Where a 65 mm mast leaves the top of a robot's plastic tank, through a 67.6 mm opening with an edge rounded to 6 mm, a loose trim collar hides the gap and needs a soft ring inside it. The ring is bonded into the collar, slides down the mast with it by hand until it rests on the tank, and must then hold the collar there without clamping tank or mast, since the tank's height varies; taking the tank's top as zero, the collar's roof then lies at 13.3 mm and its skirt, 78 mm wide inside at the foot and 77.6 mm at the roof, ends at 0.3 mm; seven windows, 23 mm wide and 11.5 mm high, are cut into the skirt from its foot. Splashed disinfectant reaches it, and the maker builds 1,000 robots a year.

The ring has to grip lightly, slide and tolerate disinfectant, which suits EPDM rubber. A plain tube section is enough, so it is cut to length on a lathe from tube cured on a mandrel, with the bore held to ±0.5 mm. Freely extruded tube of this size strays by about 1.3 mm either way, and with a bore of 65.3 mm it wouldn't grip the mast at all.

The bore is 64 mm, 1 mm under the mast. That stretches the rubber by under 2 %: enough friction to hold a light collar at any height, little enough to slide by hand.

Outside it measures 77 mm. On the mast it grows to about 77.8 mm and fills the skirt, which keeps the collar centred.

It is 13.6 mm long in a space of 13.3 mm. The extra 0.3 mm makes the rubber, and not the collar's skirt, touch the tank. Because the opening's edge is rounded, it bears only on a ring about 1 mm wide at its outer rim, which is enough for the collar's weight.

CAD program (FreeCAD, mm):

```python
"""Tank cushion. Drawn free. It grips the mast lightly: the collar is slid down onto the tank, whatever that one's height, and clamps nothing. z = 0 is its lower end, drawn 0.3 mm under the tank's top."""

import FreeCAD as App
import Part
from FreeCAD import Vector

CUSHION_D, CUSHION_BORE, CUSHION_SUNK = 77, 64, 0.3
COLLAR_H = 16
COLLAR_WALL = 3
COLLAR_GAP = 0.3  # the cushion rests on the tank, the collar's skirt stays clear of it
CUSHION_H = COLLAR_H - COLLAR_WALL + COLLAR_GAP + CUSHION_SUNK

cushion = Part.makeCylinder(CUSHION_D / 2, CUSHION_H).cut(Part.makeCylinder(CUSHION_BORE / 2, CUSHION_H))

result = cushion
Part.show(result)
```
